A hinged flap covers the network jack on top of a field instrument. This part sits under the flap, keeps it shut and closes the jack against dust.

Datum: the flap's flat underside when shut, at the jack's centre; depth is measured down from it.

- The jack's mouth lies 4.8 mm down. Its opening is 11.9 mm along the hinge and 6.8 mm across it. On the hinge's side it runs on into the latch slots: 6.3 mm wide for 1.6 mm, then 4.06 mm wide for 1.7 mm.
- The hinge line runs 19.9 mm in front of the centre and 1 mm down.
- The flap is PC-ABS and has a stub to carry the part: 5.9 mm along the hinge, 2.6 mm across, 3 mm high.
- A fingernail must be able to open the flap, thousands of times.
- Do not reach more than 4 mm into the jack.
- 0 to 50 °C; 4,000 a year.

Friction without wear on the jack calls for rubber, so the part is TPE, of a grade that bonds to PC-ABS, injected over the flap's stub. That also saves gluing a small piece.

The flap swings on a radius of about 20 mm. While the tip moves 2.2 mm out of the jack, it also shifts about 0.5 mm across the opening. A plug that filled the opening would have to bend by that much, so this one is a bar that grips only the two side walls.

It is 12.4 mm long in the 11.9 mm opening, a squeeze of 0.25 mm at each end. Across the hinge it is 6 mm in 6.8, which leaves room for the swing. A 0.6 mm chamfer leads it in.

Above the tip the body widens to about 13.2 mm and meets the jack's mouth. It reaches about 7.4 mm from the centre toward the hinge and 4.1 mm the other way, so it laps the opening and its latch slots by about 0.7 mm or more on every side and closes the jack against dust. A body that reached only 3.5 mm toward the hinge would leave the latch slots open, about 17 of the mouth's 98 mm².

The part in CadQuery (millimetres):

```python
"""Network stopper.

The origin lies on the hinge line, at the middle of the flap; Y points up and Z to the front.
The brief's datum is at (10, 1, -19.9), and the part hangs from it toward -Y.
"""

import cadquery as cq

TOP = 79
LUGS = [(-30, -25), (15, 25), (65, 75), (83, 88)]
HINGE_Y = 81.8
HINGE_Z = 28
FLAP_X = [(a[1] + b[0]) / 2 for a, b in zip(LUGS, LUGS[1:])]
CEILING_Y = 82.8
STUB_D = 2.6
STUB_L = 3
STOPPER_GRIP = 0.5
BOARD_T = 1.6
MAIN_Z = 18
PARTS_Z = MAIN_Z - BOARD_T
PORTS = {"probe": (-17, 14, 13, 13), "network": (5, 16, 13.5, 21), "headset": (27, 6, 5, 13.8),
         "usb 1": (41, 14, 7, 14), "usb 2": (58.5, 14, 7, 14), "supply": (FLAP_X[2], 9, 11, 14)}  # X, width, height, length
MOUTH_Y, BARREL_D, BARREL_H, JACK_D = TOP - 1, 6.6, 6.5, 3.6
RJ45 = [(11.9, 4.9, 11.7), (6.3, 3.3, 4.9), (4.06, 1.6, 3.3)]  # IEC 60603-7, latch down: width, from, to of the opening and its latch slots
STOPPERS = [(PORTS[name][0], PARTS_Z - high, bore) for name, high, bore in (
    ("network", (RJ45[0][1] + RJ45[0][2]) / 2, RJ45[0][0]), ("headset", 2.5, JACK_D), ("supply", BARREL_H, BARREL_D))]
RJ45_STOPPER_W = 6


def under_flap(k):
    """Where the k-th flap's stopper stands on its ceiling."""
    x, z, _ = STOPPERS[k]
    return cq.Workplane("XZ", origin=(x - FLAP_X[k], CEILING_Y - HINGE_Y, z - HINGE_Z))


k = 0

seat, bore = CEILING_Y - MOUTH_Y, STOPPERS[k][2]
slots = RJ45[0][1] - RJ45[2][1]  # how far the latch slots run on toward the hinge

stub = under_flap(k).rect(RJ45[0][0] - 2 * STUB_L, STUB_D).extrude(STUB_L)

plug = (
    under_flap(k)
    .workplane(offset=seat)
    .rect(bore + STOPPER_GRIP, RJ45_STOPPER_W)
    .extrude(2.2, taper=0.5)
    .faces("<Y")
    .edges()
    .chamfer(0.6)
)

result = (
    under_flap(k)
    .center(0, slots / 2)  # the body covers the latch slots too
    .rect(bore + 1.5, RJ45[0][2] - RJ45[2][1] + 1.5)
    .extrude(seat, taper=1)
    .union(plug)
    .cut(stub)
)
```
